A robot's welding torch hangs beside a collision mount, and this part joins the two so that a replaced torch returns to the same place. The mount ends in a Ø20 stem, 24 mm long from its shoulder, with a 6 mm key; measured from that shoulder, the torch's Ø32 seat, also with a 6 mm key, runs from 94 to 130 mm on a parallel axis 74 mm below, and the Ø39 torch body lies behind it. Both keys stand 2.5 mm over their shafts and point to the same side, square to the plane of the two axes: to the left, seen from the mount toward the torch's seat with the stem on top. Two side plates for a seam sensor, 50 mm apart, have M5 holes 41 mm below the stem's axis at 22 and 42 mm; everything together weighs under 6 kg, spatter and heat are close by, and 300 holders are made a year.

Both axes must be parallel and the torch repeatable, so I machine one solid piece in 6061 instead of joining two clamps. It is milled from 50 mm thick material, which fits directly between the sensor's plates.

Each end is a bore with a 2 mm slit. One M6 closes the stem's clamp and two M4 the longer torch clamp. Broached keyways set the angle, so the clamps only have to grip.

A 22 mm thick leg joins them. Its underside is 52 mm below the stem's axis, which leaves 2.5 mm over the torch body. Weight doesn't demand that thickness; it gives the sensor plates' M5 threads a place in the middle of the leg, with 8.5 mm of metal above and below. The piece is tumbled and anodised.

The part in FreeCAD (millimetres):

```python
"""Torch holder. x runs along the stem's axis toward the torch's seat, with the stem's shoulder at x = 88; z is up, and both keys point to +y."""

import math
import FreeCAD as App
import Part
from FreeCAD import Vector

LEAD = 0.5  # lead-in chamfer of bores and spigots
POINT = 140  # drill point, degrees
PITCH = {4: 0.7, 5: 0.8}
CLEAR = {4: 4.5, 6: 6.6}
KEYS = {20: (6, 2.5), 32: (6, 2.5)}  # by shaft: width, and height over the shaft
KEY_ROOM = 0.2


def rounded(shape, places, r):
    """Rounds the edges whose middles are at the places."""
    return shape.makeFillet(r, [e for e in shape.Edges if any(e.CenterOfMass.distanceToPoint(p) < 1e-4 for p in places)])


def spin(profile, at, way):
    """Revolves corners (radius, height) about an axis that starts at a point and looks along way."""
    face = Part.Face(Part.makePolygon([Vector(r, 0, h) for r, h in profile + profile[:1]]))
    solid = face.revolve(Vector(0, 0, 0), Vector(0, 0, 1), 360)
    solid.Placement = App.Placement(at, App.Rotation(Vector(0, 0, 1), way))
    return solid


def bore(at, way, d, depth):
    """An H7 bore, with a lead-in at its mouth."""
    return spin([(0, 0), (d / 2 + LEAD, 0), (d / 2, -LEAD), (d / 2, -depth), (0, -depth)], at, way)


def clearance(at, way, m, depth, seat):
    """seat: (diameter, height) of a counterbore whose floor is at the point."""
    r = CLEAR[m] / 2
    return spin([(0, seat[1]), (seat[0] / 2, seat[1]), (seat[0] / 2, 0), (r, 0), (r, -depth), (0, -depth)], at, way)


def tapped(at, way, m, depth, through=False):
    profile = [(0, 0), (m / 2, 0), (m / 2, -depth)]
    if through:
        profile += [(0, -depth)]
    else:
        r = (m - PITCH[m]) / 2
        drill_depth = depth + 3 * PITCH[m]
        profile += [(r, -depth), (r, -drill_depth), (0, -drill_depth - r / math.tan(math.radians(POINT / 2)))]
    return spin(profile, at, way)


def key_top(shaft):
    return shaft / 2 + KEYS[shaft][1]


def keyway(shaft, start, end, z=0):
    """Through a hub along x, toward +y."""
    width = KEYS[shaft][0]
    return Part.makeBox(end - start, key_top(shaft) + KEY_ROOM, width, Vector(start, 0, z - width / 2))


STEM_D = 20
STEM_END = 112
TORCH_Z, TORCH_SEAT, HOLDER_HALF, SLIT = -74, 32, 25, 2
HOLDER_X, HOLDER_LEG, HOLDER_CLAMP = (88, STEM_END, 182, 218), (-52, -30), (24, -98)
# corners (x, z), or (x, z, radius) where they are rounded
HOLDER_OUTLINE = [
    (HOLDER_X[0], HOLDER_CLAMP[0]),
    (HOLDER_X[0], HOLDER_LEG[0], 8),
    (HOLDER_X[2], HOLDER_LEG[0]),
    (HOLDER_X[2], HOLDER_CLAMP[1]),
    (HOLDER_X[3], HOLDER_CLAMP[1]),
    (HOLDER_X[3], HOLDER_LEG[1] - 14, 6),
    (HOLDER_X[3] - 14, HOLDER_LEG[1], 6),
    (HOLDER_X[1], HOLDER_LEG[1], 7),
    (HOLDER_X[1], HOLDER_CLAMP[0]),
]
X, Y, Z = Vector(1, 0, 0), Vector(0, 1, 0), Vector(0, 0, 1)

HOLDER_STEM = bore(Vector(HOLDER_X[0], 0, 0), -X, STEM_D, HOLDER_X[1] - HOLDER_X[0])
HOLDER_TORCH = bore(Vector(HOLDER_X[3], 0, TORCH_Z), X, TORCH_SEAT, HOLDER_X[3] - HOLDER_X[2])
HOLDER_STEM_SCREW = [
    clearance(Vector(100, -10, 16), -Y, 6, 10, (11, 15)),
    tapped(Vector(100, 0, 16), -Y, 6, HOLDER_HALF, True),
]
HOLDER_TORCH_SCREWS = []
for x in (200 - 9, 200 + 9):
    HOLDER_TORCH_SCREWS += [
        clearance(Vector(x, -20, TORCH_Z - 19), -Z, 4, 19, (7.5, 5)),
        tapped(Vector(x, -20, TORCH_Z), -Z, 4, 13),
    ]
HOLDER_PLATE_SCREWS = [tapped(Vector(x, way * HOLDER_HALF, -41), Y * way, 5, 11) for way in (1, -1) for x in (110, 130)]


def make_torch_holder():
    corners = [Vector(p[0], -HOLDER_HALF, p[1]) for p in HOLDER_OUTLINE]
    holder = Part.Face(Part.makePolygon(corners + corners[:1])).extrude(Vector(0, 2 * HOLDER_HALF, 0))
    for p in HOLDER_OUTLINE:
        if len(p) > 2:
            holder = rounded(holder, [Vector(p[0], 0, p[1])], p[2])

    nose = Part.makeBox(HOLDER_X[3], 2 * HOLDER_HALF, HOLDER_CLAMP[0] + 120, Vector(0, -HOLDER_HALF, -120))
    nose = rounded(nose, [Vector(HOLDER_X[3] / 2, y, HOLDER_CLAMP[0]) for y in (-HOLDER_HALF, HOLDER_HALF)], 18)
    holder = holder.common(nose)

    cuts = [HOLDER_STEM, HOLDER_TORCH, *HOLDER_STEM_SCREW, *HOLDER_TORCH_SCREWS, *HOLDER_PLATE_SCREWS]
    cuts.append(keyway(STEM_D, *HOLDER_X[:2]))
    cuts.append(keyway(TORCH_SEAT, *HOLDER_X[2:], TORCH_Z))
    cuts.append(Part.makeBox(HOLDER_X[1] - HOLDER_X[0], SLIT, HOLDER_CLAMP[0], Vector(HOLDER_X[0], -SLIT / 2, 0)))
    cuts.append(Part.makeBox(HOLDER_X[3] - HOLDER_X[2], HOLDER_HALF, SLIT, Vector(HOLDER_X[2], -HOLDER_HALF, TORCH_Z - SLIT / 2)))
    for tool in cuts:
        holder = holder.cut(tool)
    return holder.removeSplitter()


result = make_torch_holder()
Part.show(result)
```
